Task: close the rear of a robot joint's motor, carry the shaft's rear bearing and give the brake a seat. Depths are measured inward from the end of the motor housing.

- Housing: 85.04 mm bore, 90 mm outside. Three countersunk radial holes for M3 screws, 4.5 mm deep in, at 90°, 210° and 330°.
- Bearing 35 x 47 x 7 mm, from 9 to 2 mm depth. Its outer ring must slide, pressed inward by a wave spring that takes 1.5 mm.
- The windings end at 11 mm depth.
- The shaft passes through at 34 mm diameter.
- Brake: a flat seat 1.5 mm outside the housing's end; three M3 screws on a 74 mm circle at 0°, 120° and 240°, holding against 4 N m.
- 600 a year.

Bearing seat, spigot and brake face must be true to each other, which one turned piece of 6061-T6 gives.

A spigot of 85 mm enters the housing by 9 mm and stays 2 mm clear of the windings. A 1.5 mm rim, 90 mm across, stops against the housing's end and is also the brake's seat.

The bearing's bore is 47.02 mm, a free fit, so the spring can push the outer ring and the shaft can grow when warm. It is 8.5 mm deep, for the bearing and the pressed spring. A 2 mm lip with a 41 mm opening backs the spring and leaves the shaft 3.5 mm of room all round.

Three M3 threads in the rim of the spigot take the radial screws, and three in the face hold the brake. The brake's torque is only 4 / (3 x 0.037) = 36 N a screw, so 6 mm of thread is ample.

The part in build123d (millimetres):

```python
"""End shield 32. The motor housing's end lies at z = 138, and z runs outward: the spigot starts at 129, the brake's seat is at 139.5."""

from collections import namedtuple
from dataclasses import dataclass
from math import cos, radians, sin
from build123d import *

GAP = 1  # between two links, closed by a seal
SEAT = 4  # depth of the recess that centres a torque sensor
EDGE = 0.4  # lead-in chamfer of turned pieces
PCB, POST, BRACKET_H = 1.6, 8, 9
PITCH = {2.5: 0.45, 3: 0.5, 4: 0.7, 5: 0.8, 6: 1, 8: 1.25}
FRONT = -GAP - SEAT  # the torque sensor's outer face
BALL_W, SEAL_W, SPRING_W, PLUG_L, SHIELD_RIM = 7, 4, 1.5, 9, 1.5
LIP = 2.5
RACE_SEAT = 2
KEEPER_T = 2.5
SHIM = 0.15  # friction shims in the three bolted faces that the gear's torque passes
HUB_L = 5
CODE_T = 1.8
READ_GAP = 1.3
SETTING = 1  # each code ring can slide this far from its place, to be set to the board as built
BRAKE_ANGLES, POST_ANGLES = ([first + 120 * k for k in range(3)] for first in (0, 90))
LEAD_ANGLE = 270
Ribbon, Coil = namedtuple("Ribbon", "d cores"), namedtuple("Coil", "ribbon r turns")
TRUNK = Ribbon(2, 8)
CONTROL = Ribbon(0.8, 6)
SENSOR = Ribbon(0.5, 7)
LANES = {"power": 305, "control": 65, "sensor": 185}  # where each passes the grommets
Stack = namedtuple("Stack", "name reader hole pcd code_d track_d pole")
ARM_STACK = Stack("arm", 65, 27, 57, 44.5, 36.7, 2)
Socket = namedtuple("Socket", "r angle height aside", defaults=(0, 0))
Stage = namedtuple("Stage", "name d sockets")
SHOULDER_STAGE = Stage("shoulder", 100, {"bore power": Socket(37, 130, 21), "bore control": Socket(34, 175, 9), "sensor": Socket(21, 20, 7), "motor": Socket(41.5, LEAD_ANGLE, 20),
                                         "brake": Socket(43, 240, 7), "trunk": Socket(37, 52, 21), "side power": Socket(42, -14), "second power": Socket(42, 14), "side control": Socket(43, -41)})


@dataclass(frozen=True)
class Drive:
    size: int  # of the strain wave gear
    ratio: int
    stack: Stack
    stage: Stage
    ring_d: float  # toothed ring, gear case and crossed roller bearing
    ring_pcd: float
    ring_w: float
    bolt: int
    tie: int  # the four screws that keep the cartridge together
    dowel: int
    case_w: float
    case_pilot: float
    cup_d: float
    race_bore: float
    race_pcd: float
    race_bolt: int
    race_split: float
    race_w: float
    sensor_d: float
    sensor_t: float
    lug_pcd: float
    lug: int
    throat: float  # bore of the link that the sensor is screwed to
    hub_d: float
    hub_pcd: float
    spoke_w: float
    slit_w: float
    amp_r: float
    flange_t: float
    bulkhead_t: float
    notch: float  # depth of the leads' way through the bulkhead, which is 2 wider than that
    stator_d: float
    stator_bore: float
    stator_l: float
    turns: float
    motor_d: float
    journal: float
    snap: tuple  # the SW snap ring for this journal: thickness, radial width, groove diameter
    seal_d: float
    shaft_bore: float
    flat: float
    tube_d: float
    tube_seal: tuple  # outer diameter, width
    bush_d: float
    brake_l: float
    brake_pcd: float
    coils: tuple  # of the power, control and sensor leads
    phase_d: float  # a core of the motor's lead
    screws: tuple  # lengths: lug, hub, race, tie, mount
    motor: str
    brake: str
    grams: tuple  # stator core, winding, rotor, brake magnet
    torque: tuple  # N m: lasting (motor x ratio x 0.75, or the gear's own limit if lower) and the controller's peak
    second_row: float = 0  # what a second row of rollers adds to the bearing; all behind it moves back by as much

    label = property(lambda d: f"{d.size} long" if d.second_row else f"{d.size}")
    sensor_back = property(lambda d: FRONT + d.sensor_t)
    race_front = property(lambda d: d.sensor_back - RACE_SEAT)
    race_z = property(lambda d: d.sensor_back + 1)
    case_z = property(lambda d: d.race_z + d.race_w + d.second_row)
    hub_back = property(lambda d: d.case_z - 6)
    ring_z = property(lambda d: d.case_z + d.case_w)
    flange_z = property(lambda d: d.ring_z + d.ring_w)
    bulkhead_z = property(lambda d: d.flange_z + d.flange_t)
    flange_front = property(lambda d: d.flange_z + SHIM)
    flange_back = property(lambda d: d.bulkhead_z - SHIM)
    bulkhead_back = property(lambda d: d.bulkhead_z + d.bulkhead_t)
    tie_seat = property(lambda d: d.flange_back - d.tie - 0.3)
    seal_z = property(lambda d: d.flange_z - LIP)
    cam_z = property(lambda d: d.ring_z + 1)
    cam_back = property(lambda d: d.seal_z - 1)
    nose_z = property(lambda d: d.cam_z - HUB_L)
    tube_seal_z = property(lambda d: d.nose_z - 1 - d.tube_seal[1])
    ball_z = property(lambda d: d.seal_z + SEAL_W + 2)
    floor_z = property(lambda d: d.ball_z + BALL_W)
    stator_z = property(lambda d: d.floor_z + KEEPER_T + 1 + d.turns)
    plug_z = property(lambda d: d.stator_z + d.stator_l + d.turns + 2)
    lead_z = property(lambda d: d.plug_z - 4)
    brake_z = property(lambda d: d.plug_z + PLUG_L + SHIELD_RIM)
    brake_back = property(lambda d: d.brake_z + d.brake_l)
    reader_z = property(lambda d: d.brake_back + POST)
    motor_code_z = property(lambda d: d.reader_z - READ_GAP - CODE_T)
    shaft_end = property(lambda d: d.motor_code_z - SETTING)
    code_z = property(lambda d: d.reader_z + PCB + READ_GAP)
    board_z = property(lambda d: d.reader_z + PCB + POST)
    board_top = property(lambda d: d.board_z + PCB)
    grommet_z = property(lambda d: d.board_top + BRACKET_H - GROMMET_L)
    coil = property(lambda d: dict(zip(LANES, d.coils)))
    ball_d = property(lambda d: d.journal + 12)
    end_d = property(lambda d: d.journal - 1)
    rotor_bore = property(lambda d: d.journal + 2)
    pilot = property(lambda d: d.motor_d + 1)
    hub_bolt = property(lambda d: d.bolt + 1)
    tube_seat = property(lambda d: d.tube_d - 1)
    tube_bore = property(lambda d: d.tube_d - 3)


LARGE = Drive(size=32, ratio=160, stack=ARM_STACK, stage=SHOULDER_STAGE, ring_d=110, ring_pcd=100, ring_w=18, bolt=5, tie=4, dowel=4, case_w=17, case_pilot=90, cup_d=82,
              race_bore=62, race_pcd=72, race_bolt=5, race_split=85, race_w=16, sensor_d=138, sensor_t=14, lug_pcd=124, lug=6, throat=108, hub_d=52, hub_pcd=40,
              spoke_w=16, slit_w=4.4, amp_r=46, flange_t=8, bulkhead_t=10, notch=12, stator_d=85, stator_bore=55, stator_l=42, turns=5, motor_d=90,
              journal=35, snap=(1.5, 2.3, 34), seal_d=42, shaft_bore=26.5, flat=1, tube_d=25, tube_seal=(32, 4), bush_d=28, brake_l=22, brake_pcd=74, phase_d=2.2,
              coils=(Coil(TRUNK, 8.4, 8), Coil(CONTROL, 5.2, 13), Coil(SENSOR, 3.4, 20)),
              screws=(25, 35, 25, 45, 60), motor="48 V 650 W 2.35 Nm, peak 7 Nm", brake="48 V 4 Nm", grams=(710, 300, 390, 620), torque=(281, 350))
GROMMET_L = 5
Z = Vector(0, 0, 1)


def frame(origin, z, x=None):
    return Location(Plane(origin, x_dir=x, z_dir=z))


def polar(r, angle, z=0):
    return Vector(r * cos(radians(angle)), r * sin(radians(angle)), z)


def circle_of(pcd, angles, z=0):
    return [polar(pcd / 2, a, z) for a in angles]


Steps = namedtuple("Steps", "outer inner end")


def contour(steps, edge=EDGE):
    """(radius, z) round the half section, every outer corner chamfered."""
    def side(rows):
        ends = [z for _, z in rows[1:]] + [steps.end]
        return [Vector(d / 2, z) for (d, start), end in zip(rows, ends) for z in (start, end)]
    corners, points = side(steps.outer) + side(steps.inner)[::-1], []
    for before, at, after in zip(corners[-1:] + corners, corners, corners[1:] + corners[:1]):
        a, b = at - before, after - at
        c = min(edge, 0.4 * a.length, 0.4 * b.length)
        points += [at - a.normalized() * c, at + b.normalized() * c] if c and at.X and a.cross(b).Z > 0 else [at]
    return [(p.X, p.Y) for p in points]


def section(points):
    with BuildSketch(Plane.XZ) as half:
        with BuildLine():
            Polyline(*points, close=True)
        make_face()
    return half.sketch


Drilling = namedtuple("Drilling", "at along d depth tap length sink ream flat pitch", defaults=(0, 0, 0, 0, False, 0))


def tapped(at, along, m, thread, pitch=0):
    pitch = pitch or PITCH[m]
    return Drilling(at, along, round(m - pitch, 2), thread + 2.5 * pitch, m, thread, pitch=pitch)


def cutters(holes):
    solids = []
    for h in holes:
        r, sized = h.d / 2, (h.tap or h.ream) / 2
        wall = [(sized, -0.6), (sized, h.length), (r, h.length)] if sized else [(r, -0.6)]
        if h.sink:
            wall = [(h.sink / 2 + 0.6, -0.6), (r, h.sink / 2 - r)]
        with BuildPart() as cutter:
            revolve(section([(0, -0.6), *wall, (r, h.depth), (0, h.depth)]), Axis.Z)
        solids.append(frame(h.at, h.along) * cutter.part)
    return solids


def end_shield_steps(d):
    return Steps([(d.stator_d, d.plug_z), (d.motor_d, d.plug_z + PLUG_L)], [(d.ball_d + 0.02, d.plug_z), (d.journal + 6, d.plug_z + BALL_W + SPRING_W)], d.brake_z)


def shield_face_holes(d):
    return [tapped(p, -Z, 3, 6) for p in circle_of(d.brake_pcd, BRAKE_ANGLES, d.brake_z)]


def shield_rim_holes(d):
    return [tapped(polar(d.stator_d / 2, a, d.plug_z + PLUG_L / 2), polar(-1, a), 3, 6) for a in POST_ANGLES]


d = LARGE

with BuildPart() as shield:
    revolve(section(contour(end_shield_steps(d))), Axis.Z)
    add(cutters(shield_face_holes(d) + shield_rim_holes(d)), mode=Mode.SUBTRACT)

result = shield.part
```
